- This fitting ends an insulator post and carries the hinge of a drop-out fuse holder.
- Datum: middle of its top; x points to the other post.
- Below: a glass-epoxy rod, 36 mm across, ends 15 mm under the top. Its rubber cover, 57 mm outside, ends 46 mm under the top, with a 39.5 mm seat that runs on down to 52 mm.
- On top: a copper bar 30 mm wide, which bends down at x = -38.5 mm, a contact leaf and a steel bracket floor from x = -22 to +22 mm. Two M8 screws at x = -7 and +13 mm hold the stack and reach 7.8 mm below the top.
- Cable clamps hang under the bar from 43 mm outward of the axis.
- The falling holder gives a shock of about 140 N·m, which tips the bracket outward. A cable pulls outward with 250 N.
- Outdoors, no maintenance; 3,000 a year.

A shock of 140 N·m has to pass from two screws into a smooth rod, within 52 mm of height. C45 steel, drop forged, is tough enough for that and can be crimped on the rod. The socket, barrel and seat are machined, and the whole is galvanised.

The socket takes the last 37 mm of the rod. The shock presses on it with 6 x 140,000 / (36 x 37²) = 17 MPa. That holds only if the socket is tight all the way, and the crimp reaches just the 16 mm of bare neck. The model shows the socket as crimped, at 36 mm; it must be bored 36.3 mm to slide on the rod, and inside the thick head it stays that wide. Left loose there, the rod could press on the neck alone with up to 6 x 140,000 / (36 x 16²) = 91 MPa, too near what it bears across its fibres. So the gap must be filled with epoxy adhesive: it goes into the bottom of the upturned socket, the rod presses it up round itself, and the neck is crimped before it sets. Spread on the rod, it would be wiped back into the rubber's seat, and trapped air would keep it out of the thick head. The 52 mm neck leaves 8 mm of steel round the rod for the crimp. Below it a lip of 40.5 mm enters the rubber's 39.5 mm seat and stretches it tight.

The head is 77 mm across, so its top carries the bar as far as its bend and stays clear of the cable clamps. The bracket tips about its outer edge, 15 and 35 mm from the screws, so the farther one pulls with 140,000 x 35 / (15² + 35²) = 3.4 kN. The M8 threads are 10 mm deep, which leaves 5 mm of steel over the socket. Two side ribs and 3 degrees of draft complete the forging.

The model, in build123d:

```python
"""Hinge head."""

from build123d import *

POST_HEIGHT = 465
HEAD_DRAFT = 3
STOCK = 1.2
PARTING = 4
TURNED_R = 1.5
RUBBER_TO = 419
HEAD_D, HEAD_T, NECK_D, RIB_D, RIB_Y = 77, 30, 52, 20, 32
ROD_D = 36
ROD_TO = 450
LEAD_IN = 0.7
LIP_D = 40.5
HEAD_HEIGHT = 52
NECK = POST_HEIGHT - RUBBER_TO
HEAD_SCREWS, HEAD_THREAD = (-7, 13), 10
DOWN = (Align.CENTER, Align.CENTER, Align.MAX)


def corners(sketch, *points):
    return [sketch.vertices().sort_by_distance(Vector(point))[0] for point in points]


def head_forging():
    """The thick head with its two ribs, widest at the parting line."""
    with BuildPart() as forging:
        with BuildSketch() as plan:
            Circle(HEAD_D / 2)
            with Locations((0, RIB_Y), (0, -RIB_Y)):
                Circle(RIB_D / 2)
            fillet(plan.vertices().filter_by(lambda corner: abs(corner.Y) > 1), 3)
        for height, way in ((PARTING + STOCK, 1), (HEAD_T + STOCK - PARTING, -1)):
            extrude(Pos(0, 0, -PARTING) * Rot(90 - 90 * way, 0, 0) * plan.sketch, height, taper=HEAD_DRAFT)
        fillet(forging.faces().filter_by(Plane.XY).edges(), 3)
    return forging.part


def turned_head(swell=0):
    socket, lip, floor = (ROD_D + swell) / 2, (LIP_D + swell) / 2, ROD_TO - POST_HEIGHT
    with BuildPart() as head:
        with BuildSketch(Plane.XZ) as turned:
            Polygon((0, 0), (0, floor), (socket, floor), (socket, LEAD_IN - HEAD_HEIGHT), (socket + LEAD_IN, -HEAD_HEIGHT),
                    (lip, -HEAD_HEIGHT), (lip, -NECK), (NECK_D / 2, -NECK), (NECK_D / 2, -HEAD_T), (HEAD_D, -HEAD_T), (HEAD_D, 0),
                    align=None)
            fillet(corners(turned, (NECK_D / 2, -HEAD_T), (lip, -HEAD_HEIGHT)), TURNED_R)
        revolve(axis=Axis.Z)
        add(head_forging() + Cylinder(NECK_D / 2 + TURNED_R, HEAD_HEIGHT, align=DOWN, mode=Mode.PRIVATE), mode=Mode.INTERSECT)
    return head.part


swell = 0

with BuildPart() as head:
    add(turned_head(swell))
    with Locations(*[(x, 0) for x in HEAD_SCREWS]):
        Hole(8 / 2, HEAD_THREAD)  # M8

result = head.part
```
